One lever of a pair of adjustable pipe pliers runs through a box in the other lever. We need that inner lever, with its jaw and handle, 100,000 a year.

Measure from the pivot centre, x toward the handle ends, z = 0 in the middle plane. The box leaves a passage 4.15 mm wide between cheeks whose edges have a 0.3 mm chamfer. Before hardening, the cheeks are spread hot, the bare handle is threaded through, and they are pressed back on the neck. The pivot pin is fixed in this arm and turns with it. Its round middle is 8.99 mm in diameter, from z = -1.7 to 1.2. Beyond that it is 8.8 mm round with a flat 2.6 mm from its centre, facing -x. The jaw tips meet at (-35.6, -31.7), on a closing line that rises at 52°; this jaw lies below it. A grip 10 mm thick and at least 12.2 mm wide covers the handle from (79.5, 9.9), sloping down 0.5°.

The hand presses with 300 N at x = 170. In the wider settings this arm must stop against the box before fingers are pinched. With the pin in the first of seven seats and the jaws shut, the box's upper edge runs at z = 0 through (0, 12.9), (40, -5) and (65, -16.6). The other seats follow every 5.4 mm toward the handles, along a line 27.5° below x.

The passage fixes the neck: 4 mm thick, milled on both faces, with 0.15 mm of play in all. The moment at the pivot is 300 N × 170 mm = 51 Nm. Through the pin hole the neck's section modulus is about 235 mm³, so it sees about 220 MPa, which hardened C45 carries easily. The arm is drop forged, because it changes from neck to 7 mm shank to 9 mm jaw pad.

The step up to the shank is also the finger stop. It is 1.5 mm high and upright, so it can't wedge the cheeks apart, and its R0.2 root clears their chamfer.

The pin hole is 8.95 mm, 0.04 mm under the pin's middle, and ends at a 0.8 mm ledge. A D-shaped opening there, 0.1 mm larger than the pin's end, sets the flat's direction. The jaw has fine teeth at the tip and coarser ones in a V recess for pipe. Six dimples in each face of the handle hold the grip.

The part in FreeCAD (millimetres):

```python
"""Inner arm."""

import math

import FreeCAD as App
import Part
from FreeCAD import Vector

JAW_WIDTH = 9
SHANK_THICK = 7
NECK_THICK = 4
DRAFT = 6
PAD_DRAFT = 12
RECESS_DRAFT = 10
EDGE_R, PAD_FILLET = 1.5, 2
NECK_FILLET = 0.2
PIN_D, PIN_CORNER = 8.8, 0.5
PIN_ACROSS = 7
HOLE_D, LEDGE, KEY_PLAY = 8.95, 0.8, 0.1
UNDER_LEDGE = NECK_THICK / 2 - LEDGE
GRIP_MOUTH = 79.5
DIMPLES, DIMPLE_FROM, DIMPLE_PITCH, DIMPLE_D, DIMPLE_DEPTH = 6, 35, 15, 5, 0.6  # in both faces of a handle; they key the grip
TURNED_OVER = App.Placement(Vector(0, 0, 0), App.Rotation(Vector(1, 0, 0), 180))
UPPER_JAW = App.Placement(Vector(-35.6, -31.7, 0), App.Rotation(Vector(0, 0, 1), 52))  # x runs from the tips along the closing line, y into the jaw
LOWER_JAW = UPPER_JAW * TURNED_OVER
UPPER_HANDLE = App.Placement(Vector(GRIP_MOUTH, 9.9, 0), App.Rotation(Vector(0, 0, 1), -0.5))  # x runs from the grip's mouth, y away from the other handle


def placed(frame, rows):
    """The rows of a jaw or handle, in the arm's coordinates."""
    points = [(frame.multVec(Vector(x, y, 0)), r) for x, y, r in rows]
    return [(point.x, point.y, r) for point, r in points]


HANDLE = [(-8, 5.4, 300), (50, 5.5, 1500), (126, 4.7, 4.5), (126, -4.7, 4.5), (22, -4.4, 300), (-8, -5.7, 35)]
PAD = [(-1.5, -1.2, 1.5), (-1.5, 3.3, 1.5), (13, 10.8, 4), (27, 6, 3.5), (27, -1.2, 1.5), (24, -1.2, 2), (16, 1.8, 4), (8, -1.2, 4)]
JAW = [(23, -1, 2), (15, 4, 2), (-2, -1, 2), (-2, 3.4, 2), (11.5, 10.8, 30)]
INNER_ARM = [(-11.3, -6.7, 2.5), *placed(LOWER_JAW, [(31, -1, 2), *JAW]), (-3, -18.3, 100), (21.5, 2.5, 25),
             *placed(UPPER_HANDLE, HANDLE)[::-1], (-4, 16.2, 12)]
PAD_SHOULDER = placed(LOWER_JAW, [(2, 13.5, 0), (26, 5.2, 2.5), (26, -4, 0)])
SHANK_SHOULDER = [(17.5, 20, 0), (15.2, 7.3, 1), (22, 3.7, 25), (34, 0.3, 0)]
TIP_LAND = 1.2
TIP_TEETH = ((7.8, 0), 6, 0.45)
LOWER_TEETH = [TIP_TEETH, ((16, 3.5), 4, 0.8), ((24.5, 0.4), 4, 0.8), ((30.5, 0.7), 6, 0.45)]
THROAT = (35.3, 1.3)


def outline(rows, inset=0):
    """The closed run through the rows (x, y, corner radius), moved to its left by the inset."""
    corners = []
    for k, (x, y, r) in enumerate(rows):
        corner = Vector(x, y, 0)
        before = (corner - Vector(*rows[k - 1][:2], 0)).normalize()
        after = (Vector(*rows[(k + 1) % len(rows)][:2], 0) - corner).normalize()
        along = before + after
        corner = corner + Vector(-along.y, along.x, 0) * (inset / (1 + before.dot(after)))
        if r:
            r -= math.copysign(inset, before.cross(after).z)
            half_turn = before.getAngle(after) / 2
            reach = r * math.tan(half_turn)
            middle = corner + (after - before).normalize() * (r * (1 / math.cos(half_turn) - 1))
            corners.append([corner - before * reach, middle, corner + after * reach])
        else:
            corners.append([corner])

    edges = []
    end = corners[-1][-1]
    for corner in corners:
        edges.append(Part.LineSegment(end, corner[0]).toShape())
        if len(corner) == 3:
            edges.append(Part.Arc(*corner).toShape())
        end = corner[-1]
    return Part.Wire(edges)


def edges_at(shape, z):
    """The edges that lie flat at a height."""
    return [
        edge for edge in shape.Edges
        if abs(edge.BoundBox.ZMin - z) < 0.001 and abs(edge.BoundBox.ZMax - z) < 0.001
    ]


def drafted(rows, height, angle):
    """A counterclockwise outline raised from the parting, its flanks leaning inward."""
    foot = outline(rows)
    top = outline(rows, height * math.tan(math.radians(angle))).translated(Vector(0, 0, height))
    return Part.makeLoft([foot, top], True, True)


def forged_half(rows, thick):
    """What one die forms of a flat body: drafted from the parting, its edge rounded."""
    body = drafted(rows, thick / 2, DRAFT)
    return body.makeFillet(EDGE_R, edges_at(body, thick / 2))


def jaw_half(rows, jaw):
    """A flat body with the raised pad of its jaw, blended in."""
    pad = drafted(placed(jaw, PAD), SHANK_THICK, PAD_DRAFT)
    above = Part.makeBox(100, 100, JAW_WIDTH, Vector(-50, -50, JAW_WIDTH / 2))

    def on_pad(edge):
        middle = edge.valueAt((edge.FirstParameter + edge.LastParameter) / 2)
        return pad.distToShape(Part.Vertex(middle))[0] < 0.001

    body = forged_half(rows, SHANK_THICK).fuse(pad).removeSplitter()
    blend = [edge for edge in edges_at(body, SHANK_THICK / 2) if on_pad(edge)]
    return body.makeFillet(PAD_FILLET, blend).cut(above)


def dimples(frame):
    """What a die sinks into its face of a handle."""
    floor_r = DIMPLE_D / 2 - DIMPLE_DEPTH * math.tan(math.radians(RECESS_DRAFT))
    floor_z = SHANK_THICK / 2 - DIMPLE_DEPTH
    return Part.makeCompound([
        Part.makeCone(floor_r, DIMPLE_D / 2, DIMPLE_DEPTH,
                      frame.multVec(Vector(DIMPLE_FROM + k * DIMPLE_PITCH, 0, floor_z)))
        for k in range(DIMPLES)
    ])


def teeth_profile(runs):
    """What is broached off a jaw to leave its tip and teeth, in the jaw's coordinates."""
    crest = Vector(TIP_LAND, 0, 0)
    points = [(-3, -4), (-3, 6), (0, 6), (0, 0), (TIP_LAND, 0)]
    for end, count, depth in runs:
        step = (Vector(*end, 0) - crest) * (1 / count)
        for _ in range(count):
            root = crest + step * 0.5 + Vector(-step.y, step.x, 0).normalize() * depth
            crest = crest + step
            points += [(root.x, root.y), (crest.x, crest.y)]
    return points + [THROAT, (THROAT[0], -4)]


def inner_forging():
    half = jaw_half(INNER_ARM, LOWER_JAW).cut(dimples(UPPER_HANDLE))
    return half.fuse(half.mirror(Vector(0, 0, 0), Vector(0, 0, 1)))


def pin_end(play=0):
    flat = (PIN_D - play) / 2 - PIN_ACROSS
    pin = Part.makeCylinder((PIN_D + play) / 2, 2 * NECK_THICK, Vector(0, 0, -NECK_THICK)).common(
        Part.makeBox(2 * PIN_D, 2 * PIN_D, 2 * PIN_D, Vector(flat, -PIN_D, -PIN_D))
    )
    corners = [
        edge for edge in pin.Edges
        if edge.BoundBox.XMax < flat + 0.001 and edge.BoundBox.ZLength > NECK_THICK
    ]
    return pin.makeFillet(PIN_CORNER, corners)


relief = (
    Part.Face(outline([*PAD_SHOULDER, (-25, 20, 0), *SHANK_SHOULDER, (34, -40, 0)]))
    .extrude(Vector(0, 0, JAW_WIDTH / 2))
    .translated(Vector(0, 0, NECK_THICK / 2))
)
relief = relief.makeFillet(NECK_FILLET, edges_at(relief, NECK_THICK / 2))
hole = Part.makeCylinder(HOLE_D / 2, NECK_THICK, Vector(0, 0, UNDER_LEDGE - NECK_THICK))
profile = [Vector(x, y, -JAW_WIDTH) for x, y in teeth_profile(LOWER_TEETH)]
teeth = Part.Face(Part.makePolygon(profile + profile[:1])).extrude(Vector(0, 0, 2 * JAW_WIDTH))
teeth.Placement = LOWER_JAW

arm = (
    inner_forging()
    .cut(relief)
    .cut(relief.mirror(Vector(0, 0, 0), Vector(0, 0, 1)))
    .cut(pin_end(KEY_PLAY))
    .cut(hole)
    .cut(teeth)
    .removeSplitter()
)

result = arm
Part.show(result)
```
